Design the front end of a 40 mm square servo motor, which holds the rotor's main bearing and bolts the motor to its gearbox; 1,000 a year. From the motor's face on the rotor's axis, the gearbox has a 30 mm recess 3 deep in front and two M4 screws at (16.3, 16.3) and (-16.3, -16.3), put in from behind, while the motor's frame begins 5 mm behind the face with a 35 mm bore and an M3 thread at each of the other two corners of that square, whose screws come from the front and may not stand proud. The bearing, 8 x 22 x 11 mm, lies from 1.5 mm ahead of the face to 9.5 behind it and must be held both ways against 240 N of thrust, and the winding begins 11.8 mm behind the face.

Bearing, frame and gearbox must share one axis. The bearing seat and the frame spigot are therefore turned together in 6061, then the pilot, and the square is milled last.

- The plate is 5 mm thick and the pilot 2.5 high. That is too short for an 11 mm bearing, so a hub carries the seat back to 11.4 mm, 0.4 short of the winding.
- In front, a lip 1 mm thick with an 18 mm bore stops the bearing. Behind, a groove of 23 mm takes a retaining ring. Thrust is so held both ways.
- The hub is 25.4 mm outside, which leaves 1.2 mm round the groove.
- Pilot and frame spigot are 0.01 mm under their bores, 30 and 35 mm.
- The M4 holes are plain, 4.5 mm. The M3 holes are counterbored 3.2 mm deep from the front, so 3 mm heads lie below the face, on 1.8 mm of metal.

The part in CadQuery (millimetres):

```python
"""Front flange."""

import math
import cadquery as cq

CLOSE_SLIP = 0.01
EDGE, LEAD_IN = 0.3, 0.5
CLEARANCE = {2.5: 2.9, 3: 3.4, 4: 4.5}
FRONT_BEARING = (8, 22, 11, 12.5)  # 30/8-2RS C2, two rows in angular contact: takes the gearbox's thrust both ways, with 0.011 of end play at most
FLANGE_RING = (23, 1, 1.1, 2.5)  # DIN 472, 22
MOTOR_W = 40
PILOT_D = 30
PILOT_H = 2.5
BOLT_PCD = 46
BOLT_D = 4
BOLT = BOLT_PCD / 2 / math.sqrt(2)
BOLTS = ((BOLT, BOLT), (-BOLT, -BOLT))
TIES = ((-BOLT, BOLT), (BOLT, -BOLT))
TIE_D = 3
TIE_SINK_D, TIE_SINK = 5.8, 3.2
CORNER_R = 3
FLANGE_T = 5
FLANGE_SPIGOT_L, FLANGE_HUB_D, FLANGE_END, FLANGE_LIP_D, FLANGE_LIP_T = 4, 25.4, 11.4, 18, 1
FRONT_S = FLANGE_LIP_T - PILOT_H  # front face of the front bearing
FRONT_END = FRONT_S + FRONT_BEARING[2]
STATOR_D = 35

FLANGE_GROOVE = FRONT_END + FLANGE_RING[1] - FLANGE_RING[2]  # the bearing is bonded in against its lip, and the ring backs it

# plate
flange = (
    cq.Workplane("XY")
    .rect(MOTOR_W, MOTOR_W)
    .extrude(FLANGE_T)
    .edges("|Z")
    .fillet(CORNER_R)
    .faces("<Z")
    .edges()
    .chamfer(EDGE)
)

# pilot, stator spigot and hub
flange = (
    flange.faces("<Z")
    .workplane()
    .circle((PILOT_D - CLOSE_SLIP) / 2)
    .extrude(PILOT_H)
    .faces(">Z")
    .workplane()
    .circle((STATOR_D - CLOSE_SLIP) / 2)
    .extrude(FLANGE_SPIGOT_L)
    .faces(">Z")
    .edges()
    .chamfer(LEAD_IN)
    .faces(">Z")
    .workplane()
    .circle(FLANGE_HUB_D / 2)
    .extrude(FLANGE_END - FLANGE_T - FLANGE_SPIGOT_L)
    .faces(">Z")
    .edges()
    .chamfer(LEAD_IN)
)

# bearing seat, lip and ring groove
flange = (
    flange.faces(">Z")
    .workplane()
    .hole(FLANGE_LIP_D)
    .faces(">Z")
    .workplane()
    .hole(FRONT_BEARING[1], FLANGE_END - FRONT_S)
    .faces("<Z")
    .edges()
    .chamfer(EDGE)
    .faces(">Z")
    .edges(cq.selectors.RadiusNthSelector(0))
    .chamfer(EDGE)
)
groove = (
    cq.Workplane("XY", origin=(0, 0, FLANGE_GROOVE))
    .circle(FLANGE_RING[0] / 2)
    .extrude(FLANGE_RING[2])
)
flange = flange.cut(groove)

# bolt holes, and tie holes sunk from the motor's side
flange = (
    flange.copyWorkplane(cq.Workplane("XY", origin=(0, 0, FLANGE_T)))
    .pushPoints(BOLTS)
    .hole(CLEARANCE[BOLT_D])
    .copyWorkplane(cq.Workplane("XY", origin=(0, 0, FLANGE_T)))
    .pushPoints(TIES)
    .hole(CLEARANCE[TIE_D])
    .copyWorkplane(cq.Workplane("XY"))
    .pushPoints(TIES)
    .circle(TIE_SINK_D / 2)
    .cutBlind(TIE_SINK)
)

result = flange
```
